Design the push knob for the top of a pen-like watch hand remover. A forefinger presses it with about 5 N, many times a day, while thumb and middle finger hold the handle.

It screws into the end of a 3.5 mm brass rod, in an M2 hole threaded 5.2 mm deep and drilled to 6.5. It is fitted last, by fingers and with thread lock, and must not work loose.

The handle's end face is 5.8 mm below the rod's end, and 3.0 mm below it when the knob is pressed. The rod leaves the handle through a 3.8 mm hole. Indoor use, with skin contact. 5,000 a year.

A fingertip needs a smooth, broad top, and fingers need some grip to screw the knob in. The head is 7.5 mm across with a 1.6 mm rim, and domed by 0.8 mm. The rim has a straight knurl of 29 teeth, a pitch of 0.81 mm.

Below it, a collar 4 mm across and 1 mm long seats on the rod's end, so the push goes through that shoulder and not the thread. The M2 stud is 4.5 mm long and stays clear of the end of the thread in the hole. A 1.5 mm neck behind the thread lets the die run out and the collar seat square.

I turn it from free-cutting brass in one chucking: thread, collar and knurl first, then the parting blade forms the dome as it cuts the knob off. Nickel plating protects it from sweat.

The model, in CadQuery:

```python
"""Knob. X runs up to the dome from the head's underside; the rod's end is at X = -1."""

import math

import cadquery as cq

STUD_D = 2
STUD_L = 4.5
STUD_NECK_D = 1.5
STUD_NECK_L = 1.1
KNOB_D, KNOB_RIM, KNOB_DOME, COLLAR_D, COLLAR_L = 7.5, 1.6, 0.8, 4, 1
KNURL_TEETH, KNURL_DEPTH = 29, 0.3  # straight knurl DIN 82 RAA 0.8


def stud(x, way):
    """Half section of a threaded stud with its relief, from a shoulder at x out to the axis."""
    depth = (STUD_D - STUD_NECK_D) / 2
    steps = [(0, STUD_NECK_D), (STUD_NECK_L, STUD_NECK_D), (STUD_NECK_L, STUD_D), (STUD_L - depth, STUD_D), (STUD_L, STUD_NECK_D), (STUD_L, 0)]
    return [(x + way * along, across / 2) for along, across in steps]


def knob_profile():
    crown, rim = (KNOB_RIM + KNOB_DOME, 0), (KNOB_RIM, KNOB_D / 2)
    dome_r = ((KNOB_D / 2) ** 2 + KNOB_DOME**2) / (2 * KNOB_DOME)
    half = math.asin(KNOB_D / 2 / dome_r) / 2
    middle = (crown[0] - dome_r * (1 - math.cos(half)), dome_r * math.sin(half))
    return (
        cq.Workplane("XY")
        .moveTo(*crown)
        .threePointArc(middle, rim)  # the dome under the finger
        .polyline(
            [(0, KNOB_D / 2), (0, COLLAR_D / 2), (-COLLAR_L, COLLAR_D / 2), *stud(-COLLAR_L, -1)],
            includeCurrent=True,
        )
        .close()
    )


knob = knob_profile().revolve(360, (0, 0, 0), (1, 0, 0))
knurl = (
    cq.Workplane("YZ")
    .polarArray(KNOB_D / 2, 0, 360, KNURL_TEETH)
    .polygon(4, 2 * KNURL_DEPTH)
    .extrude(KNOB_RIM + KNOB_DOME)
)

result = knob.cut(knurl)
```
